A robot joint's reducer needs a stationary ring on its face that holds the output's shaft seal. The reducer's fixing screws also pass through it.

Datum: the reducer's face and axis.
- Reducer face 200 across; sixteen M8 cap screws, class 12.9, on a 180 circle, 11.25° off the zero line.
- The turning output is 140 across. A turning hub 170 across passes over the ring, its face 15 above the datum.
- Seal: 140 x 160 x 8, pressed in from above.
- Each screw must clamp with at least 7.1 kN, to hold 1534 N m by friction.
- Fitters must be able to see the joint's zero position from outside.
- Grease inside, dust outside.
- 120 a year; keep it light.

Everything here is round, so the ring is turned from 6061-T6 tube, which is light and can be coated.

It is 14 high and leaves 1 mm under the turning hub. The seal sits in a 160 bore, 8 deep, on a 6 mm floor. The floor's opening is 142, so it clears the output by 1 mm all round. Under the floor, ring and reducer meet on flat faces with no groove for an O-ring, and grease could creep out there. So a thin bead of flange sealant goes on the reducer's face, within the circle of screw holes, before the ring is screwed down.

The screw heads must lie below the hub. Counterbores 14 across and 8.5 deep sink them and leave 5.5 mm of metal underneath. A 13 mm head over a 9 mm hole bears on 69 mm², and the least clamp of 7.1 kN makes 103 N/mm² there. But a class 12.9 screw at its usual 42 N m pulls about 29 kN and makes 420 N/mm², far over the alloy's yield of 276. So these screws are tightened to 16 N m only. Depending on friction that gives 9 to 14 kN, enough to hold the torque, and at most about 210 N/mm² under the heads. Between counterbore and seal bore 3 mm of wall remains, and 3 mm outside.

A drilled dimple on the rim, 2 mm across, marks zero for the fitters.

CAD program (FreeCAD, mm):

```python
"""Seal ring 50. Its z = 0 is the reducer's outer face, 18 above the z = 0 of joint_size.

A thin bead of flange sealant goes under it, within the circle of screw holes. Its M8 screws are tightened to 16 N m only, to spare the alloy under their heads."""

import math
import FreeCAD as App
import Part
from FreeCAD import Vector

CLEAR = {3: 3.4, 4: 4.5, 5: 5.5, 6: 6.6, 8: 9, 10: 11, 12: 13.5, 16: 17.5}  # ISO 273 medium
COUNTERBORE = {3: 6.5, 4: 7.5, 5: 9.5, 6: 11, 8: 14, 10: 17.5}
ZERO_MARK = (2, 1)  # a dimple on each side of a joint; they line up at zero

# One frame size. The axis is z, the output looks up, and the reducer's flange seats on z = 0.
joint_size = dict(od=200, ring=14, bolt=8, bolts=16, bolt_circle=180, out_d=140, seal=160, seal_w=8)
X, Z = Vector(1, 0, 0), Vector(0, 0, 1)


def circle_of(d, z, count, start):
    """Places on a bolt circle."""
    angles = [math.radians(start + 360 * k / count) for k in range(count)]
    return [Vector(d / 2 * math.cos(a), d / 2 * math.sin(a), z) for a in angles]


def turned(*corners):
    """Revolves a half section about z. Corners are (diameter, z) or (diameter, z, chamfer)."""
    points, outline = [Vector(c[0] / 2, 0, c[1]) for c in corners], []
    for k, (corner, point) in enumerate(zip(corners, points)):
        beside = (points[k - 1], points[(k + 1) % len(points)])
        outline += [point + (other - point).normalize() * corner[2] for other in beside] if len(corner) > 2 else [point]
    section = Part.Face(Part.makePolygon(outline + [outline[0]]))
    return section.revolve(Vector(0, 0, 0), Z, 360)


def drill(shape, spots, d, depth, way=Z):
    """Drills against way, from 1 above each spot to depth below it."""
    return shape.cut([Part.makeCylinder(d / 2, depth + 1, spot - way * depth, way) for spot in spots])


def counterbore(shape, spots, d, depth, sunk):
    shape = drill(shape, spots, CLEAR[d], depth)
    return drill(shape, spots, COUNTERBORE[d], sunk)


def case_spots(s, z):
    return circle_of(s["bolt_circle"], z, s["bolts"], 180 / s["bolts"])


def zero_mark(shape, d, z):
    return drill(shape, [Vector(d / 2, 0, z)], *ZERO_MARK, way=X)


s = joint_size
od, ring, seal = s["od"], s["ring"], s["seal"]
bore = s["out_d"] + 2
seat_z = ring - s["seal_w"]

seal_ring = turned((bore, 0), (od, 0, 0.5), (od, ring, 1), (seal, ring, 0.5), (seal, seat_z), (bore, seat_z))
seal_ring = counterbore(seal_ring, case_spots(s, ring), s["bolt"], ring, s["bolt"] + 0.5)
seal_ring = zero_mark(seal_ring, od, ring - 3)

result = seal_ring
Part.show(result)
```
